Where a drone's left wing meets its rounded body, a gap must be faired over. Spars and cables pass through the gap.

Coordinates: x outward from the centreline, y aft, z up from the body's axis.

- The wing's end rib has its inner face at x = 158. The section there is a four-digit aerofoil, 11.5% thick with 2.5% camber at 40%, chord 220 mm, nose at y = 5. Its trailing edge is about 2 mm thick.
- The body's section is |x/w|^2.2 + |z/h|^2.2 = 1, with w/h of 146/109.4 mm at y = 0, 147/110 at y = 57 and 141/107 at y = 225.
- Passing through along x: a 19.05 mm tube at y = 65, z = 4.5; a 9.525 mm tube at y = 155, z = 4; leads between y = 95 and 133, within 5.5 mm of z = 4.
- It carries air load only; the tubes take the wing's forces.
- Sun and rain.
- Needed: 150 a year.

One side of this piece is an aerofoil and the other a double-curved body, with three passages between them. It carries almost nothing. Printing makes that shape without a tool, which suits 150 a year. ASA stands the sun, and the collar is painted to match the body.

The outer end has the wing's own section and stops 0.2 mm short of the rib, for adhesive. Towards the body the section swells by 0.7, 2.4 and then 5 mm, so air meets a rounded corner. From x = 147.8 inward it runs straight, so the flare ends in a land instead of a feather edge. The inner face follows the body with another 0.2 mm of room.

The tube holes are drawn 0.2 mm over size. Printed holes come out a tenth or two small, so both are opened with a reamer or a file until the collar slides along the spars without loading them. The leads get a slot of 38 × 11 mm.

The model, in build123d:

```python
"""Left root collar."""

import functools
import math
from bisect import bisect
from build123d import *

BOND = 0.2  # adhesive line
BUTT = 0.08  # half of a thinner adhesive line, 0.16, where the wing's upper and lower skins meet at their edges
POD_HALF_WIDTH, POD_HALF_HEIGHT = 147, 110
NOSE_Y, WIDEST_Y = -553, 57
POD_END_Y = 615
POD_FULLNESS = 2.2  # 2 would be an ellipse
PLAN_CURVE = ((1.85, 1.87), (2.3, 1.6))  # exponents of the fore body and of the aft body
SIDE_CURVE = ((1.85, 2.3), (2.6, 1.7))
ROOT_X, JOINT_X, TIP_X = 158, 436, 1130
ROOT_EDGE_Y, TIP_EDGE_Y = 5, 17
ROOT_CHORD, TIP_CHORD = 220, 160
WING_FOIL = (0.115, 0.025)  # thickness and camber, as shares of the chord
SKIN = 0.9
COLLAR_ROWS = [(ROOT_X - BOND, 0), (153.5, 0.7), (150, 2.4), (147.8, 5)]  # x, flare; the blend ends in a land
SPAR_Y, SPAR_Z, REAR_SPAR_Y, REAR_SPAR_Z = 65, 4.5, 155, 4
SPAR_BORE = 16
INNER_SPAR = (19.05, (19.05 - SPAR_BORE) / 2)
REAR_SPAR = (9.525, 1.9)
WING_WAY_Y = (95, 133)
WING_WAY_Z = 4


def between(a, b, share):
    return a + (b - a) * share


def region(x=(-2000, 2000), y=(-2000, 2000), z=(-2000, 2000)):
    """A block between the given limits."""
    return Solid.make_box(x[1] - x[0], y[1] - y[0], z[1] - z[0], Plane((x[0], y[0], z[0])))


def facing_front(y):
    """A sketch plane across the pod, with x and z as its axes; it extrudes forward."""
    return Plane.XZ.offset(-y)


@functools.cache
def pod_line(half, curve, wall):
    """The pod's plan or side outline as (y, distance from the axis), moved inward by a wall."""
    line = []
    for k in range(401):
        share = abs(math.cos(math.pi * k / 400))
        (along, out), end = (curve[0], NOSE_Y) if k < 200 else (curve[1], POD_END_Y)
        line.append((between(WIDEST_Y, end, share), half * max(1 - share ** along, 0) ** (1 / out)))
    steps = [(line[max(k - 1, 0)], line[min(k + 1, 400)]) for k in range(401)]
    return [(y + wall * (b[1] - a[1]) / math.dist(a, b), r - wall * (b[0] - a[0]) / math.dist(a, b)) for (y, r), (a, b) in zip(line, steps)]


def pod_halves(y, wall=0):
    """Half width and half height of the pod at a station."""
    sizes = []
    for line in (pod_line(POD_HALF_WIDTH, PLAN_CURVE, wall), pod_line(POD_HALF_HEIGHT, SIDE_CURVE, wall)):
        k = min(max(bisect(line, (y,)), 1), len(line) - 1)
        sizes.append(between(line[k - 1][1], line[k][1], (y - line[k - 1][0]) / (line[k][0] - line[k - 1][0])))
    return sizes


def pod_ring(y, wall=0):
    """The pod's outline at a station, as one closed curve."""
    width, height = pod_halves(y, wall)
    points = []
    for k in range(32):
        side, up = math.sin(math.pi * k / 16), -math.cos(math.pi * k / 16)
        reach = (abs(side) ** POD_FULLNESS + abs(up) ** POD_FULLNESS) ** (-1 / POD_FULLNESS)
        points.append((width * reach * side, height * reach * up))
    return Wire([Edge.make_spline([Vector(p) for p in points], periodic=True, parameters=list(range(33)))])


@functools.cache
def pod(wall=0):
    """The pod's body; with a wall, the room inside it."""
    first, last = NOSE_Y + wall + 0.05, POD_END_Y - wall - 0.3
    stations = [between(first, last, (1 - math.cos(math.pi * k / 40)) / 2) for k in range(41)]
    return Solid.make_loft([facing_front(y) * pod_ring(y, wall) for y in stations])


def foil_point(share, chord, foil, side):
    """A point of a four-digit aerofoil with a blunt trailing edge; side is 1 above and -1 below."""
    thickness, camber = foil
    half = 5 * thickness * chord * (0.2969 * share ** 0.5 - 0.126 * share - 0.3516 * share ** 2 + 0.2843 * share ** 3 - 0.1036 * share ** 4)
    arch = (0.8 * share - share ** 2) / 0.16 if share < 0.4 else (0.2 + 0.8 * share - share ** 2) / 0.36
    return Vector(share * chord, camber * chord * arch + side * (half + share * SKIN + BUTT))


def foil_line(edge_y, chord, foil, side, wall=0, end=1):
    """One side of an aerofoil from its nose aft, as (y, z), moved inward by a wall."""
    points = []
    for k in range(25):
        share = end * (1 - math.cos(math.pi * k / 24)) / 2
        run = (foil_point(share + 1e-4, chord, foil, side) - foil_point(max(share - 1e-4, 0), chord, foil, side)).normalized() if k else Vector(0, side)
        inward = Vector(0, -side) if k == 24 else Vector(run.Y, -run.X) * side
        points.append(foil_point(share, chord, foil, side) + inward * wall + Vector(edge_y, 0))
    return points


def foil_face(edge_y, chord, foil, wall=0, end=1):
    upper, lower = (foil_line(edge_y, chord, foil, side, wall, end) for side in (1, -1))
    outline = [*upper[:0:-1], (upper[0] + lower[0]) / 2, *lower[1:]]
    return Face(Wire([Edge.make_spline(outline), Edge.make_line(outline[-1], outline[0])]))


def wing_station(x):
    """Leading edge, chord and aerofoil of the wing."""
    share = max(x - JOINT_X, 0) / (TIP_X - JOINT_X)
    return between(ROOT_EDGE_Y, TIP_EDGE_Y, share), between(ROOT_CHORD, TIP_CHORD, share), WING_FOIL


ROOT_STATION = wing_station(ROOT_X)


def wing_ways():
    """Both spars and the cable way, as they pass the root of the wing."""
    with BuildSketch() as ways:
        for (d, _), spot in ((INNER_SPAR, (SPAR_Y, SPAR_Z)), (REAR_SPAR, (REAR_SPAR_Y, REAR_SPAR_Z))):
            with Locations(spot):
                Circle((d + BOND) / 2)
        with Locations((sum(WING_WAY_Y) / 2, WING_WAY_Z)):
            SlotOverall(WING_WAY_Y[1] - WING_WAY_Y[0], 11)
    return ways.sketch


@functools.cache
def make_left_root_collar():
    """The blend between pod and wing."""
    edge_y, chord, foil = ROOT_STATION
    with BuildPart() as collar:
        for x, flare in COLLAR_ROWS:
            with BuildSketch(Plane.YZ.offset(x)):
                add(foil_face(edge_y, chord + flare, foil, -flare))
        loft()
        extrude(collar.faces().sort_by(Axis.X)[0], amount=12)
        add(region(y=(edge_y + chord - 0.5, POD_END_Y)), mode=Mode.SUBTRACT)
        add(pod(-BOND), mode=Mode.SUBTRACT)
        with BuildSketch(Plane.YZ):
            add(wing_ways())
        extrude(amount=ROOT_X, mode=Mode.SUBTRACT)
    return collar.part


result = make_left_root_collar()
```
